Each driven wheel of an outdoor robot runs on a stub axle whose bearings and gearbox need one common carrier, 400 a year. With z outward from the inner face of the 4 mm hull wall, the wall has a 56.6 mm hole, four M6 clearance holes on a 76 mm circle and, 25 degrees round from them, four M5 ones on 70; the gearbox, with a 50 mm pilot and four M5 threads on 70, faces outward at z −59, two 6204 bearings (47 mm outside, 14 wide) start at 8 and 32, a 40 × 7 mm shaft seal follows them, and the hub turns from 58 on. The tyre, 150 mm in radius and centred at 61, brings 334 N upward and 267 N sideways, the drive up to 50 N m, and the gearbox must be unscrewed from outside.

Axle and gearbox shaft are joined rigidly, so their seats must line up. I turn the carrier from 6061-T6 bar and bore the gearbox pilot and bearing seat in one chucking. A casting would need the same cuts. Black anodising protects it.

One 88 mm flange, 14 mm thick, lies against the wall and is tapped M6. A second, 12 mm thick, carries the gearbox. Between them the body narrows to 60 mm, so long M5 screws on the 70 mm circle can run from outside the hull, past the waist, into the gearbox.

The 56 mm barrel passes through the wall and ends at 56, 2 mm short of the hub. Its thinnest section is at the circlip groove, where 3.2 mm of wall is left. The moment there is 334 × 0.054 + 267 × 0.15 = 58 N m, on 6700 mm³: 9 MPa. A lip beyond the bearings stops them outward, and the circlip holds them inward.

The part in CadQuery (millimetres):

```python
"""Axle housing."""

import cadquery as cq

CLEAR = {1.6: 1.8, 3: 3.4, 4: 4.5, 5: 5.5, 6: 6.6, 8: 9}  # ISO 273 medium
GEAR_FACE, FLANGE_A, FLANGE_B, BARREL_END, HOUSING_D, WAIST_D, BARREL_D = -59, 12, 14, 56, 88, 60, 56
GEAR_PILOT = 50
GEAR_CIRCLE = 70
WALL_CIRCLE, WALL_TURN = 76, 20
WHEEL_BEARING, WHEEL_BEARING_Z, WHEEL_SEAL = (20, 47, 14), (8, 32), (25, 40, 7)  # 6204
BEARING_END = WHEEL_BEARING_Z[1] + WHEEL_BEARING[2]

LIP_END = BEARING_END + 2.5
# lathe outline of (diameter, z)
HOUSING = [(GEAR_PILOT, GEAR_FACE), (HOUSING_D, GEAR_FACE), (HOUSING_D, GEAR_FACE + FLANGE_A), (WAIST_D, GEAR_FACE + FLANGE_A), (WAIST_D, -FLANGE_B), (HOUSING_D, -FLANGE_B), (HOUSING_D, 0), (BARREL_D, 0), (BARREL_D, BARREL_END),
           (WHEEL_SEAL[1], BARREL_END), (WHEEL_SEAL[1], LIP_END), (36, LIP_END), (36, BEARING_END), (WHEEL_BEARING[1], BEARING_END),
           (WHEEL_BEARING[1], WHEEL_BEARING_Z[0]), (49.5, WHEEL_BEARING_Z[0]), (49.5, WHEEL_BEARING_Z[0] - 1.85), (WHEEL_BEARING[1], WHEEL_BEARING_Z[0] - 1.85),  # DIN 472 groove
           (WHEEL_BEARING[1], 1.5), (GEAR_PILOT, 0)]

inner, outer = cq.selectors.RadiusNthSelector(0), cq.selectors.RadiusNthSelector(-1)

piece = (
    cq.Workplane("XZ")
    .polyline([(d / 2, z) for d, z in HOUSING])
    .close()
    .revolve(360, (0, 0), (0, 1))
    .faces("<Z").edges(inner).chamfer(0.5)
    .faces("<Z").edges(outer).chamfer(1)
    .faces(">Z").edges(inner).chamfer(0.5)
    .faces(">Z").edges(outer).chamfer(1)
    .edges("%CIRCLE")
    .filter(lambda e: abs(e.Center().z) < 0.01 and e.radius() > HOUSING_D / 2 - 0.01)
    .chamfer(0.5)
)

# M5 clearance holes through both flanges
gear_holes = (
    cq.Workplane("XY", origin=(0, 0, GEAR_FACE - 1))
    .polarArray(GEAR_CIRCLE / 2, 45, 360, 4)
    .circle(CLEAR[5] / 2)
    .extrude(1 - GEAR_FACE + 1)
)

# M6 threads through the wall flange, at nominal diameter
wall_holes = (
    cq.Workplane("XY", origin=(0, 0, 1))
    .polarArray(WALL_CIRCLE / 2, WALL_TURN, 360, 4)
    .circle(6 / 2)
    .extrude(-(FLANGE_B + 2))
)

result = piece.cut(gear_holes).cut(wall_holes)
```
